- The face to which users bolt a spray gun on a painting robot. Guns are changed often, and solvent rags wipe it daily.
- Tool side, to ISO 9409-1-40-4-M6: four M6 on a 40 mm circle, a 6 mm dowel hole on the same circle, a 25 H7 recess and a 50 h8 spigot.
- Robot side: a reducer's output, 45 mm in diameter, which stands 4 mm out of a case 56 mm across. It has eight M3 threads on a 34 mm circle, the first 22.5° from the tool's dowel, and a hole for a 3 mm dowel 17 mm from the axis, opposite that dowel.
- The tool face lies 16 mm from the output's face.
- A 16 × 2 O-ring must keep grease in.
- An index plate of 20 × 8 mm goes on the rim, on the side opposite the tool's dowel.
- Loads: 180 N sideways, 100 mm beyond the tool face; 18 N m of twist.
- 300 a year.

Threads that are used often and a face that is wiped daily call for steel, so it is C45, turned and chrome plated.

The rim is 60 mm across and the spigot stands 6 mm out of it. Underneath, a 2 mm deep recess centres the flange on the 45 mm output.

Eight M3 screws of grade 12.9 hold it. At about 3.5 kN each they carry 8 × 3.5 × 0.15 × 17 = 71 N m by friction, against 18. The side load gives 180 × 0.116 = 21 N m of bending, or some 310 N on the worst screw. Their heads are sunk 7 mm, so the tool seats flat.

The M3 ring lies between the 25 mm recess and the M6 threads, with 1.5 mm of metal toward the recess and 1.8 mm toward the threads.

The O-ring sits in a 20 mm seat, 1.5 mm deep, inside the screws. A flat milled 28.2 mm from the axis takes the index plate.

The part in CadQuery (millimetres):

```python
"""Tool flange."""

import math
import cadquery as cq


def polar(radius, angle):
    return radius * math.cos(math.radians(angle)), radius * math.sin(math.radians(angle))


def circle_of(pitch, count, first=0):
    return [polar(pitch / 2, first + 360 * k / count) for k in range(count)]


FLANGE_DROP = 118
LEAD_IN = 0.5
PIN_PRESS = 0.03
PITCH = {6: 1}
TAP_DRILL = {6: 5}
CLEAR = {3: 3.4}


class WAVE14:
    """This flange's reducer, whose dowel is plain, h8."""

    out = 45
    out_z = 30
    dowel = (3, 4)
    dowel_at = [(-17, 0)]
    out_holes = circle_of(34, 8, 22.5)


J6_CORD = 2
J6_GROOVE = (1.5, 2.7)
J6_FACE_SEAL = 16
ZERO_PLATE = (20, 8, 1)  # the index plate, here called zero plate
ZERO_SEAT = 9
J6_ZERO = (28.2, 180)
J6_SEAT = -72


class TOOL:
    """ISO 9409-1-40-4-M6"""

    od = 60
    rim = 12
    spigot = 50
    recess = 25
    recess_l = 6
    pilot_l = 2
    holes = circle_of(40, 4, 45)
    pin = (20, 0)
    seat = 9


def tapped(size, depth):
    """A thread of that depth, to be cut; it has three pitches of drilled hole and the drill's point below it."""
    r, core, drilled = size / 2, TAP_DRILL[size] / 2, depth + 3 * PITCH[size]
    profile = [(0, -drilled - 0.36 * core), (core, -drilled), (core, -depth), (r, -depth), (r, 0), (0, 0)]
    return cq.Workplane("XZ").polyline(profile).close().revolve(360, (0, 0), (0, 1))


TOOL_L = FLANGE_DROP + J6_SEAT - WAVE14.out_z
TOOL_SPIGOT, TOOL_RIM = TOOL.spigot - 0.02, TOOL.rim - TOOL.pilot_l
TOOL_RECESS = [(0, TOOL_L - TOOL.recess_l), (TOOL.recess / 2, TOOL_L - TOOL.recess_l), (TOOL.recess / 2, TOOL_L - LEAD_IN),
               (TOOL.recess / 2 + LEAD_IN, TOOL_L)]
TOOL_OUTSIDE = [(TOOL_SPIGOT / 2 - LEAD_IN, TOOL_L), (TOOL_SPIGOT / 2, TOOL_L - LEAD_IN), (TOOL_SPIGOT / 2, TOOL_RIM), (TOOL.od / 2 - LEAD_IN, TOOL_RIM), (TOOL.od / 2, TOOL_RIM - LEAD_IN),
                (TOOL.od / 2, LEAD_IN - TOOL.pilot_l), (TOOL.od / 2 - LEAD_IN, -TOOL.pilot_l)]
TOOL_PILOT = [(WAVE14.out / 2 + LEAD_IN, -TOOL.pilot_l), (WAVE14.out / 2, LEAD_IN - TOOL.pilot_l), (WAVE14.out / 2, 0)]
FACE_SEAL_SEAT = J6_FACE_SEAL + 2 * J6_CORD
SEAL_SEAT = [(FACE_SEAL_SEAT / 2, 0), (FACE_SEAL_SEAT / 2, J6_GROOVE[0]), (0, J6_GROOVE[0])]

t = TOOL
# z = 0 on the reducer's output, the tool face up
flange = (
    cq.Workplane("XZ")
    .polyline([*TOOL_RECESS, *TOOL_OUTSIDE, *TOOL_PILOT, *SEAL_SEAT])
    .close()
    .revolve(360, (0, 0), (0, 1))
)

# screws, pin and dowel, from the tool face
flange = (
    flange.copyWorkplane(cq.Workplane("XY", origin=(0, 0, TOOL_L)))
    .pushPoints(WAVE14.out_holes)
    .cboreHole(CLEAR[3], 6, TOOL_L - t.seat)
)
flange = (
    flange.copyWorkplane(cq.Workplane("XY", origin=(0, 0, TOOL_L)))
    .pushPoints([t.pin])
    .hole(6)
)
flange = (
    flange.copyWorkplane(cq.Workplane("XY", origin=(0, 0, TOOL_L)))
    .pushPoints(WAVE14.dowel_at)
    .hole(WAVE14.dowel[0] - PIN_PRESS)
)
thread = tapped(6, 9)
for x, y in t.holes:
    flange = flange.cut(thread.translate((x, y, TOOL_L)))

# the flat for the zero plate
zero_flat = (
    cq.Workplane("XY", origin=(J6_ZERO[0], 0, -t.pilot_l - 0.5))
    .box(40, ZERO_PLATE[0] + 16, ZERO_SEAT + 0.5, centered=(False, True, False))
    .rotate((0, 0, 0), (0, 0, 1), J6_ZERO[1])
)
flange = flange.cut(zero_flat)

result = flange
```
